This pin joins a crank to the rod that moves a robot's ankle. z = 0 is the crank's front face.

The crank is aluminium, with a 12 mm bore from z = -19 to 0, chamfered 0.5 mm at the back; the pin must sit in it without play. The rod turns on the free end in a PTFE-lined bush of 12.02 mm bore, from z = 0.5 to 12.5, and needs a stop that can be taken off. We stock DIN 6799 clips, size 9.

The rod pulls across the pin with 3.2 kN at each loaded step, and with 7.7 kN at worst. The joint swings through 75 degrees. Behind the crank, screw heads pass at z = -21.5. Grease-free, some dust. Two per robot, 60 a year.

The pin is a short cantilever. With the rod's pull at mid-bush, 6.5 mm out, 7.7 kN makes 50 Nm. On an 11.96 mm journal that is about 300 MPa, and 124 MPa at a normal step. Hardened 42CrMo4 at 44 HRC carries this easily, and its hard surface suits the lined bush.

It is turned with stock left on, hardened, then ground. The seat is ground to 12.04 mm, a 0.04 mm press over 18.5 mm of the crank's bore, whose chamfer leads it in. The journal is 0.08 mm smaller, so it passes through the bore freely as the pin is pressed in from behind.

A head 16 mm across stops it there. The head is only 1.5 mm thick, which leaves 1 mm to the passing screw heads. At z = 12.8 a groove 1.2 mm wide and 9 mm across takes the clip, just clear of the bush. The end is chamfered to enter the bush.

The model, in build123d:

```python
"""Crank pin. Pressed through the crank's boss from behind, up to its head; the groove takes a DIN 6799 clip. z = 0 is the crank's face, and `stock` is left for grinding."""

from build123d import *

ADD = Mode.ADD
SLIP = 0.04
TIGHT = 0.02
PIN = 12
CRANK_BOSS_LENGTH = 19
CRANK_JOURNAL = 12.8


def chamfered(profile):
    """The corners of a section of (diameter, z); (diameter, z, c) is a corner with a chamfer."""
    points, plain = [], [Vector(p[0] / 2, 0, p[1]) for p in profile]
    for before, p, after, given in zip(plain[-1:] + plain[:-1], plain, plain[1:] + plain[:1], profile):
        points += [p + (q - p).normalized() * given[2] for q in (before, after)] if len(given) == 3 else [p]
    return points


def turned(profile, plane=Plane.XY, mode=ADD):
    revolve(plane * Face(Wire.make_polygon(chamfered(profile))), Axis(plane.origin, plane.z_dir), mode=mode)


stock = 0

seat, head, groove = PIN + 2 * TIGHT + stock, -CRANK_BOSS_LENGTH, CRANK_JOURNAL
journal = seat if stock else PIN - SLIP
with BuildPart() as part:
    turned([(0, head - 1.5), (16, head - 1.5, 0.3), (16, head), (seat, head), (seat, 0), (journal, 0), (journal, groove), (9, groove), (9, groove + 1.2),
            (journal, groove + 1.2), (journal, groove + 3.5, 0.6 + stock / 2), (0, groove + 3.5)])

result = part.part
```
